A dust mop trails behind a cleaning robot. Its washable head is a flat cloth pocket, and we need the stiff frame that goes inside.

The pocket measures 1,050 × 136 mm outside, with corners of 44 mm radius, and has a seam or a zip all round. In the middle of its top is an opening of 96 × 110 mm. Through it a swivel foot, 78 mm along the mop and 48 mm across, stands on the frame; two M5 screws, 28 mm either side of the centre, must hold it from above, and nothing can be reached from below.

The mop rests on the floor by its own weight. Lifted, it hangs from the foot with a wet cloth of 1.5 kg, and its ends may then sag by 25 mm at most. Staff pull the frame out for each wash, so no edge may rust or snag. 150 a year.

Light, rustproof and flat: a plate of 3 mm 6061-T6, laser-cut and left bare. The laser leaves square edges, with burrs that would snag the cloth and cut hands. So every edge is deburred, and those of the outline and the slots are rounded to 0.5 mm on both faces. The two round holes stay sharp-rimmed, since in a rounded hole the rivet nuts could turn.

The outline is 1,034 × 120 mm with 36 mm corners, 8 mm inside the pocket all round for seam and cloth. Two 7 mm holes take M5 rivet nuts, so the foot is screwed on from above.

Four slots, 180 × 60 mm, take out a third of the weight, from 1.0 to 0.67 kg. They leave two strips of 30 mm. Lifted, each half carries 10.6 N at a mean distance of 258 mm: 2.7 N m over 90 mm³ is 30 MPa, and the ends sag by about 20 mm. The thin spot is the 3.5 mm between each rivet nut's hole and the next slot. The foot covers it.

The model, in OpenSCAD:

```openscad
// Mop frame.

$fn = 96;

RIVET_NUT_D = 7;
MOP = [1050, 136];
MOP_SCREW_X = 28;
SIDES = [1, -1];

FRAME = [MOP[0] - 16, MOP[1] - 16];
CORNER_R = 36;
THICKNESS = 3;
SLOT = [180, 60];
SLOT_PITCH = 250;
ROUNDING = 0.5;
eps = 0.01;

function arc(centre, r, from, to, steps = 16) =
    [for (i = [0:steps])
        let (a = from + (to - from) * i / steps)
        centre + r * [cos(a), sin(a)]];


module holes(d, points = [[0, 0]]) {
    for (p = points)
        translate([p[0], p[1], -eps])
            cylinder(d = d, h = THICKNESS + 2 * eps);
}


// Disc with rounded rims, one for each corner of the frame
module corner() {
    x = CORNER_R - ROUNDING;
    rotate_extrude()
        polygon(concat(
            [[0, 0]],
            arc([x, ROUNDING], ROUNDING, -90, 0),
            arc([x, THICKNESS - ROUNDING], ROUNDING, 0, 90),
            [[0, THICKNESS]]
        ));
}


module outline() {
    hull()
        for (sx = SIDES, sy = SIDES)
            translate([sx * (FRAME[0] / 2 - CORNER_R), sy * (FRAME[1] / 2 - CORNER_R), 0])
                corner();
}


// Half of the slot's cross-section, flared at both faces of the frame
module slot_profile() {
    x = SLOT[1] / 2 + ROUNDING;
    polygon(concat(
        [[0, -eps], [x, -eps]],
        arc([x, ROUNDING], ROUNDING, 270, 180),
        arc([x, THICKNESS - ROUNDING], ROUNDING, 180, 90),
        [[x, THICKNESS + eps], [0, THICKNESS + eps]]
    ));
}


module slot() {
    straight = SLOT[0] - SLOT[1];
    for (side = SIDES)
        translate([side * straight / 2, 0, 0])
            rotate_extrude()
                slot_profile();
    rotate([90, 0, 90])
        linear_extrude(height = straight, center = true)
            union() {
                slot_profile();
                mirror([1, 0]) slot_profile();
            }
}


module mop_frame() {
    // Outline and slots are rounded; the rivet nuts' holes are only deburred
    difference() {
        outline();
        holes(RIVET_NUT_D, [for (side = SIDES) [side * MOP_SCREW_X, 0]]);
        for (i = [0:3])
            translate([(i - 1.5) * SLOT_PITCH, 0, 0])
                slot();
    }
}


mop_frame();
```
